This part joins the front right landing leg to the underside of a drone's frame. Datum: the point where the leg's axis meets the frame's flat underside.

- Leg: aluminium tube, 25 mm outside and 21 mm inside, open at its end and without a drain. Going down, it runs 12.2° forward and 8.3° outboard of vertical. Its end stops 4.6 mm below the datum, along the axis. A 5.2 mm cross hole lies 32 mm down the axis, square to the leg and to the fore-and-aft direction.
- Frame: floor 5 mm thick, with 5.5 mm holes for M5 screws from above. Two are 22.5 mm ahead of and behind the datum and 8 mm inboard; one is 22 mm inboard. The underside ends 6 mm outboard of the datum.
- Worst landing: 570 N upward at the skid, up to 73 mm in plan from where the leg leaves the part, so 42 N·m.
- Outdoors, wet, fertiliser dust.

We need 20,000 a year.

The leg leans two ways at once, so the part is a flat flange with a slanted sleeve. That shape suits die casting in A380, with the bore and holes machined afterwards. A380 corrodes in wet fertiliser, so the machined part gets a conversion coat all over and paint outside.

The sleeve reaches 46 mm down the leg and holds about 41 mm of tube. The 42 N·m then becomes a pair of forces some 28 mm apart, about 1.5 kN each. The bore is 25.2 mm for an easy fit, and the wall is 3.5 mm at the mouth, growing upward with the draft. Two flat-ended ribs make the sleeve 34.4 mm across at the cross bolt, so that head and nut sit square.

The flange is 7 mm thick and threaded M5, which lets the screws come from above without nuts. All three sit inboard, on the side that the splayed leg tries to pull off the frame. A small flat on the flange's edge takes the die's gate.

The inside corner between sleeve and flange has a 2 mm radius, since a sharp one wears the die and starts cracks. At the inboard rib, whose corners stand 1.3 mm proud of the round sleeve, a 1.5 mm radius would reach as little as 1.2 mm along the flange and leave a sharp foot. With 2 mm both ribs run out into the radius, and meet it at a blunt angle.

The frame covers only part of the bore's top: a gap over 6 mm wide stays open outboard of its edge, and would let rain and fertiliser into the leg. A rubber plug in the tube's 21 mm bore, flush with its end, closes it. The plug is 10 mm long and ends about 15 mm above the cross bolt. Above plug and tube, neutral silicone fills the bore level with the flange's top, so that no fertiliser water stands against the unpainted bore. It also seals the 0.1 mm gap between tube and bore, which leads down to the cross hole. Both go in from above, once the leg is bolted and before the flange is screwed to the frame.

The model, in build123d:

```python
"""Front right socket. The origin is the datum; z runs up the slanted leg, not plumb, and x points forward and outboard."""

import math
from collections import namedtuple
from build123d import *

FRONT, REAR = 1, -1
LEFT, RIGHT = 1, -1
FRAME_BELOW = 36
SKID_D = 25
SKID_FIT = 25.2
SKID_Y = 206
SKID_LEAN = 8.3
SKID_PATH = [(-241, 481), (-387, 84), (-362, 0), (-241, 0), (-144, 106), (88, 106), (170, 0), (273, 0), (299, 90), (238, 376)]  # x, and up the skid's plane
SOCKET_D, SOCKET_DEPTH, SOCKET_FLANGE, SOCKET_BOLT, SOCKET_PAD = 33, 46, 7, 32, 17.2
SOCKET_SCREWS = [(-22.5, -8), (22.5, -8), (0, -22)]  # along the aircraft, and outboard
SOCKET_PLATE = [(22, 20, 20), (-22, 20, 20), (-31.5, -10, 8), (-14, -28.5, 8), (14, -28.5, 8), (31.5, -10, 8)]
ARM_Z = {FRONT: 425, REAR: 529}
TAP_DRILL = {3: 2.5, 4: 3.3, 5: 4.2, 6: 5, 8: 6.8}
CUT = Mode.SUBTRACT
ACROSS = Plane((0, 0, 0), (1, 0, 0), (0, -1, 0))  # sketches in x and z; heights run toward -y


def sin(angle):
    return math.sin(math.radians(angle))


def cos(angle):
    return math.cos(math.radians(angle))


def tan(angle):
    return math.tan(math.radians(angle))


def spot(place, *point):
    return tuple(round(v, 4) for v in (place * Pos(*point)).position)


def way(place, *direction):
    return tuple(round(v, 6) for v in (place * Pos(*direction)).position - place.position)


def facing(point, normal):
    return Location(Plane(point, z_dir=normal))


def rect(x0, x1, y0, y1):
    (x0, x1), (y0, y1) = sorted((x0, x1)), sorted((y0, y1))
    return [(x0, y0), (x1, y0), (x1, y1), (x0, y1)]


def outline(points, radius=0, inset=0):
    """A polygon with rounded corners (a third number is that corner's own radius), drawn inset inside its points."""
    corners = [Vector(p[0], p[1]) for p in points]
    sense = math.copysign(1, sum(a.cross(b).Z for a, b in zip(corners, corners[1:] + corners[:1])))
    arcs = []
    for k, corner in enumerate(corners):
        before, after = (corner - corners[k - 1]).normalized(), (corners[(k + 1) % len(corners)] - corner).normalized()
        turn = sense * math.atan2(before.cross(after).Z, before.dot(after))
        inward = Vector(0, 0, sense).cross(before + after).normalized()
        corner += inward * inset / math.cos(turn / 2)
        r = points[k][2] if len(points[k]) > 2 else radius
        r = max(r - inset * math.copysign(1, turn), 0.3) if r else 0
        run, rise = r * abs(math.tan(turn / 2)), math.copysign(r / math.cos(turn / 2) - r, turn)
        arcs.append((corner - before * run, corner + inward * rise, corner + after * run))
    edges = []
    for arc, following in zip(arcs, arcs[1:] + arcs[:1]):
        if (arc[0] - arc[2]).length > 1e-6:
            edges.append(Edge.make_three_point_arc(*arc))
        edges.append(Edge.make_line(arc[2], following[0]))
    return Face(Wire(edges))


def stack(sections, plane=Plane.XY, mode=Mode.ADD):
    """A ruled loft through (height, sketch) pairs."""
    loft([plane.offset(z) * sketch for z, sketch in sections], ruled=True, mode=mode)


def prism(points, radius, z0, z1, draft=0, plane=Plane.XY, mode=Mode.ADD, inset=0):
    """An outline extruded from z0 to z1, narrowing by the draft angle."""
    if draft:
        stack([(z0, outline(points, radius, inset)), (z1, outline(points, radius, inset + abs(z1 - z0) * tan(draft)))], plane, mode)
    else:
        extrude(plane.offset(z0) * outline(points, radius, inset), z1 - z0, dir=plane.z_dir, mode=mode)


def turned(profile, place=Location(), mode=Mode.ADD):
    """A profile of (radius, height) revolved about the z of place."""
    add(place * Solid.revolve(ACROSS * outline(profile), 360, Axis.Z), mode=mode)


def post(x, y, d, z0, z1, draft=0, plane=Plane.XY, mode=Mode.ADD):
    """A round boss or hole of diameter d at z0, narrowing toward z1."""
    turned([(0, z0), (d / 2, z0), (d / 2 - abs(z1 - z0) * tan(draft), z1), (0, z1)], Location(plane) * Pos(x, y), mode)


def trim(place):
    """Takes away all that lies on the +z side of place."""
    add(place * Pos(-1000, -1000) * Solid.make_box(2000, 2000, 1000), mode=CUT)


Bore = namedtuple("Bore", "place d depth thread reamed flat chamfer", defaults=(0, False, False, 0))  # z of place points out of the work


def drill(bores):
    holes = []
    for bore in bores:
        r = TAP_DRILL[bore.d] / 2 if bore.thread else bore.d / 2
        thread = [(bore.d / 2, -bore.thread), (r, -bore.thread)] if bore.thread else []
        point = 0 if bore.flat else r * tan(31)
        mouth = [(bore.d / 2 + bore.chamfer + 1, 1), (bore.d / 2, -bore.chamfer)] if bore.chamfer else [(bore.d / 2, 1)]
        holes.append(bore.place * Solid.revolve(ACROSS * outline([(0, 1), *mouth, *thread, (r, -bore.depth), (0, -bore.depth - point)]), 360, Axis.Z))
    add(holes, mode=CUT)


def skid_place(side):
    return Pos(0, side * SKID_Y, SKID_D / 2) * Rot(side * SKID_LEAN, 0, 0)


def leg_line(end, side):
    return [Vector(spot(skid_place(side), x, 0, up)) for x, up in SKID_PATH[::-end][:2]]


def leg_plate(end, side):
    """Where a leg's axis meets the frame's underside, with y outboard."""
    top, knee = leg_line(end, side)
    return Pos(top + (knee - top) * (top.Z - ARM_Z[end] + FRAME_BELOW) / (top.Z - knee.Z)) * Rot(0, 0, 0 if side == LEFT else 180)


def leg_socket_place(end, side):
    """At the same point: z runs up the leg, x the way it leans."""
    top, knee = leg_line(end, side)
    up = (top - knee).normalized()
    return Location(Plane(leg_plate(end, side).position, Vector(0, 0, 1) - up * up.Z, up))


DOWN = Rot(180, 0, 0)


def leg_bolt(end, side):
    """The middle of the bolt through socket and leg; z is square to the skid's plane."""
    return facing(spot(leg_socket_place(end, side), 0, 0, -SOCKET_BOLT), way(skid_place(side), 0, side, 0))


def leg_socket_casting(end, side):
    seat = leg_socket_place(end, side).inverse() * leg_plate(end, side)
    across = way(leg_socket_place(end, side).inverse() * leg_bolt(end, side), 0, 0, 1)
    pad = SOCKET_PAD + (20 + SOCKET_BOLT) * tan(0.55)
    with BuildPart() as socket:
        prism([(*spot(seat, x, y, 0)[:2], r) for x, y, r in SOCKET_PLATE], 0, 20, -24, 1, inset=-0.4)
        trim(seat * Pos(0, 0, -SOCKET_FLANGE) * DOWN)
        trim(facing((23.5, 0, 0), (cos(1), 0, -sin(1))))  # flat for the gate
        post(0, 0, SOCKET_D + 1.5, 20, -SOCKET_DEPTH, 1)
        root = lambda edge: math.hypot((edge @ 0.5).X, (edge @ 0.5).Y) < 18 and -15 < (edge @ 0.5).Z < 0
        fillet(socket.edges().filter_by(root), 2)  # where the sleeve meets the flange; the ribs run out into it
        prism(rect(-pad, pad, -6, 6), 1.2, 20, -SOCKET_DEPTH, 0.55, Plane((0, 0, 0), across[:2], (0, 0, 1)))
        trim(seat)
        post(0, 0, SKID_D - 0.8, -SOCKET_DEPTH, 20, 1, mode=CUT)
    return socket.part


def leg_socket_bores(end, side):
    seat = leg_socket_place(end, side).inverse() * leg_plate(end, side)
    bolt = leg_socket_place(end, side).inverse() * leg_bolt(end, side)
    return [Bore(seat * Pos(x, y), 5, SOCKET_FLANGE + 3, SOCKET_FLANGE + 1.6) for x, y in SOCKET_SCREWS] + [Bore(bolt * Pos(0, 0, SOCKET_PAD), 5.2, 2 * SOCKET_PAD + 1)]


end = FRONT
side = RIGHT

with BuildPart() as socket:
    add(leg_socket_casting(end, side))
    r = SKID_FIT / 2  # the bore is open at the top; a rubber plug closes the leg's tube
    turned([(0, 20), (r, 20), (r, 0.6 - SOCKET_DEPTH), (r + 0.6, -SOCKET_DEPTH), (0, -SOCKET_DEPTH)], mode=CUT)
    drill(leg_socket_bores(end, side))

result = socket.part
```
